- Ties the two upper links of a gripper's lifting linkage into one stiff pair.
- Datum: the links' first pivot; y along them to the second pivot at 171 mm, z square to them and up.
- The links are 6 mm stainless plates, 28 mm wide, with inner faces 125.4 mm apart. Each has 5.5 mm holes at y = 43 and 86 on its centre line.
- An actuator turns on the first pivot between the links. Its body is 34 mm thick and starts 18 mm from the pivot; at the lowest position it lies 11.6° below the links. Cables hang below it.
- Sideways load: up to 350 N at the second pivot.
- Indoors; hands can reach it. It must come off with screws from outside the links.
- 300 a year.

Two separate links would lean over under a side load. A channel with a flange on each link holds them square, and its web can also cover the linkage from above. I bend it from 2 mm stainless 304, which stays bare like the links.

The web goes on top, level with the links' upper edges at z = 14, because the space below belongs to the actuator. Its inner face is at z = 12. At the lowest position the actuator's top is 10.6 mm above the centre line at y = 33 and falls away from there. So I start the channel at y = 33, which leaves 1.4 mm; starting at 25 would foul it. It ends at y = 138, 33 mm short of the second pivot.

The flanges reach 9 mm below the centre line, enough metal round the 6.4 mm holes for clinch nuts. These must be the hardened stainless grade made for stainless sheet, as ordinary ones are too soft to bite into 304. M5 screws then go in from outside the links, and nobody has to hold a nut.

The model, in CadQuery:

```python
"""Link cover."""

import cadquery as cq

CLINCH = {3: 4.2, 4: 5.4, 5: 6.4, 6: 8.75}  # holes for self-clinching nuts, which stand wherever sheet is thinner than its screw
LINK_X = 62.7
LINK_W = 28
LINK_SCREWS = (43, 86)
CHANNEL_T = 2

start = 33
stop = 138
web = LINK_W / 2
lip = 9


def block(half_width, top, r):
    """A block from the lips up to top, with its upper long edges rounded."""
    return (
        cq.Workplane("XY", origin=(0, start, -lip))
        .box(2 * half_width, stop - start, top + lip, centered=(True, False, False))
        .edges("|Y and >Z")
        .fillet(r)
    )


channel = block(LINK_X, web, 2 * CHANNEL_T).cut(
    block(LINK_X - CHANNEL_T, web - CHANNEL_T, CHANNEL_T)
)

holes = (
    cq.Workplane("YZ")
    .pushPoints([(y, 0) for y in LINK_SCREWS])
    .circle(CLINCH[5] / 2)
    .extrude(LINK_X + 1, both=True)
)

result = channel.cut(holes)
```
